Design the outer frame of a wire door in a hamster cage's roof; 50,000 a year. All positions are from the door's centre.

- Front side: this is the hinge pin. It turns under three hooks, 15 mm wide, at the middle and 91 mm to either side, on a line 90 mm forward. It has 2.7 mm of height there.
- Ends: eighteen bars are welded across them, 128 mm out. The recess's walls are at 130.5 mm.
- Rear side, 90 mm back: two catches, 10 mm wide, turn over it 65 mm to either side. Two cross wires are welded to it and to the front side, 47 mm to either side.
- A finger must be able to lift the rear at its middle, where the recess reaches 113 mm back.
- 10 N from inside, anywhere.
- Animals gnaw it: no loose ends, no zinc.

A closed loop of one wire leaves no end to gnaw and makes its own hinge pin. Mild steel wire of 2.5 mm turns freely in the hooks' 2.7 mm. With 10 N at a rear corner, 63 mm outside the nearer catch, the wire alone sees 10 × 63 / 1.53 = 410 MPa, below the roughly 500 MPa yield of drawn wire.

The loop is bent on a CNC wire bender. Corners have a 6 mm centre-line radius, which leaves 4.75 mm inside, nearly twice the wire's thickness.

The rear side bows out by 11 mm over a width of 50 mm, as a grip for the fingertip, and so stays clear of both catches. The ends meet in a butt weld 110 mm from the middle of that side, in a straight stretch and away from the hinge, where a weld bead would rub. After welding, the door is plated with nickel and chrome.

The model, in CadQuery:

```python
"""Door frame."""

from math import cos, radians, sin
import cadquery as cq

DOOR_L = 256
DOOR_W = 180
DOOR_R = 6
FRAME_D = 2.5
GRIP_R, GRIP_BLEND, GRIP_ANGLE = 22, 12, 48
BUTT, BUTT_X = 0.1, 110  # between the frame's ends in its far side, filled by their butt weld
GRIP_HALF = (GRIP_R + GRIP_BLEND) * sin(radians(GRIP_ANGLE))
GRIP_RISE = 1 - cos(radians(GRIP_ANGLE))  # per unit of radius
CROWN_HALF = GRIP_R * sin(radians(GRIP_ANGLE))
FRAME_START = (BUTT_X, DOOR_W / 2, 0)

x, y = DOOR_L / 2, DOOR_W / 2

path = (
    cq.Workplane("XY")
    .moveTo(BUTT_X, y)
    .lineTo(x - DOOR_R, y)
    .tangentArcPoint((x, y - DOOR_R), relative=False)
    .lineTo(x, -y + DOOR_R)
    .tangentArcPoint((x - DOOR_R, -y), relative=False)
    .lineTo(-x + DOOR_R, -y)
    .tangentArcPoint((-x, -y + DOOR_R), relative=False)
    .lineTo(-x, y - DOOR_R)
    .tangentArcPoint((-x + DOOR_R, y), relative=False)
    # the grip, in the middle of the far side
    .lineTo(-GRIP_HALF, y)
    .tangentArcPoint((-CROWN_HALF, y + GRIP_BLEND * GRIP_RISE), relative=False)
    .threePointArc(
        (0, y + (GRIP_R + GRIP_BLEND) * GRIP_RISE),
        (CROWN_HALF, y + GRIP_BLEND * GRIP_RISE),
    )
    .tangentArcPoint((GRIP_HALF, y), relative=False)
    .lineTo(BUTT_X - BUTT, y)
)

result = cq.Workplane("YZ", origin=FRAME_START).circle(FRAME_D / 2).sweep(path)
```
